A robot's forearm hangs from both faces of its elbow servo, front and back. This part makes the connection at one face. Datum: z from the elbow axis, y from the arm's middle plane.

- Servo horn: 20 mm across, face at y 25, four M3 threads on 14 mm at 45 degrees and an M4 thread in the centre.
- A spacer post, 7 mm across, screws into the centre thread through this part and seats on its outer face.
- Forearm: its floor lies at z −100. An M4 screw comes up through it at y 6.5 and stands 4 mm proud.
- A cover round the elbow has a slot from y 24 to 30, in which the part swings through 110 degrees.
- Load: 4.1 N m peak about the elbow axis.
- 400 a year.

From a vertical horn face to a horizontal floor takes one bend. I cut a 24 mm strip of 5052 by laser and fold a foot inward.

At 4 mm thick the link runs from y 25 to 29, with 1 mm free on each side in the slot. The same 4 mm gives the foot a thread as long as the screw's free end. The strip lies edge-on to the elbow's torque: 4,100 N mm on 4 × 24² / 6 = 384 mm³ is 11 MPa. The foot is twisted instead, with at most 4,100 / (0.299 × 24 × 4²) = 36 MPa in shear, where 0.299 is the factor for a section six times as wide as it is thick.

The horn screws are countersunk. Their cones centre the link and fix its angle without a dowel, and the flush heads let the post seat on the face between them. The upper end is rounded to 12 mm about the axis, so it keeps the same outline as it swings. The two feet meet near the middle plane with 1 mm between them.

The part in build123d (millimetres):

```python
"""Forearm link. Its countersunk screws centre and clock it on the horn."""

import math
from itertools import pairwise
from build123d import *

FLOOR_T = 3
FOREARM = ((61, 16), (62.5, 0), (63, -35), (60.5, -71), (56, -103))
THICK = 4
SERVO = (58, 34, 44, 14)
HORN_H = 3
HORN_PCD = 14
LINK_W = 24
LINK_BOLT = 6.5
FOREARM_END = FOREARM[-1][1]
CLEAR = {3: 3.4, 4: 4.5, 5: 5.5, 6: 6.6, 8: 9, 10: 11}  # clearance holes; tapped holes are drawn at their major diameter
COUNTERSINK = {3: 6.8, 4: 9, 5: 11.3}
DOWN = (Align.CENTER, Align.CENTER, Align.MAX)
HERE = Location()
BACK = Rot(0, 0, 180) * Rot(90, 0, 0)


def circle_of(diameter, count=4, start=45):
    return [(diameter / 2 * math.cos(a), diameter / 2 * math.sin(a)) for a in (math.radians(start + 360 * k / count) for k in range(count))]


def spots(points, z=0, on=HERE):
    return [on * Pos(x, y, z) for x, y in points]


def drill(d, depth, places):
    """Holes that go down from each place."""
    with Locations(*places):
        Cylinder(d / 2, depth, align=DOWN, mode=Mode.SUBTRACT)


def countersink(d, depth, places):
    """Clearance holes for countersunk screws."""
    drill(CLEAR[d], depth, places)
    with Locations(*places):
        Cone(0, COUNTERSINK[d] / 2, COUNTERSINK[d] / 2, align=DOWN, mode=Mode.SUBTRACT)


def folded(corners, sheet):
    """The section of a folded sheet round its middle line; each bend's inside radius is one thickness."""
    ways = [(Vector(b) - Vector(a)).normalized() for a, b in pairwise(corners)]
    lefts = [Vector(-way.Y, way.X) for way in ways]
    mitres = [lefts[0], *((p + q) / (1 + p.dot(q)) for p, q in pairwise(lefts)), lefts[-1]]
    turns = [math.copysign(1, a.cross(b).Z) for a, b in pairwise(ways)]
    faces = [[Vector(corner) + mitre * (side * sheet / 2) for corner, mitre in zip(corners, mitres)] for side in (-1, 1)]
    with BuildSketch() as section:
        Polygon(*faces[0], *faces[1][::-1], align=None)
        for side, face in zip((-1, 1), faces):
            for corner, turn in zip(face[1:], turns):
                fillet(section.vertices().sort_by_distance(corner)[0], sheet * (1.5 - side * turn / 2))
    return section.sketch


LINK_Y = SERVO[2] / 2 + HORN_H
LINK_FOOT = FOREARM_END + FLOOR_T + THICK / 2
FOREARM_LINK = [(LINK_Y + THICK / 2, LINK_W / 2), (LINK_Y + THICK / 2, LINK_FOOT), (0.5, LINK_FOOT)]
HORN_SCREWS = spots(circle_of(HORN_PCD), LINK_Y + THICK, BACK)

with BuildPart() as part:
    extrude(Plane.YZ * folded(FOREARM_LINK, THICK), LINK_W / 2, both=True)
    with BuildSketch(Plane.XZ):
        Circle(LINK_W / 2)
        Rectangle(LINK_W, 120, align=(Align.CENTER, Align.MAX))
    extrude(amount=-40, mode=Mode.INTERSECT)
    countersink(3, THICK, HORN_SCREWS)
    drill(CLEAR[4], THICK, [BACK * Pos(0, 0, LINK_Y + THICK)])
    drill(4, THICK, [Pos(0, LINK_BOLT, LINK_FOOT + THICK / 2)])

result = part.part
```
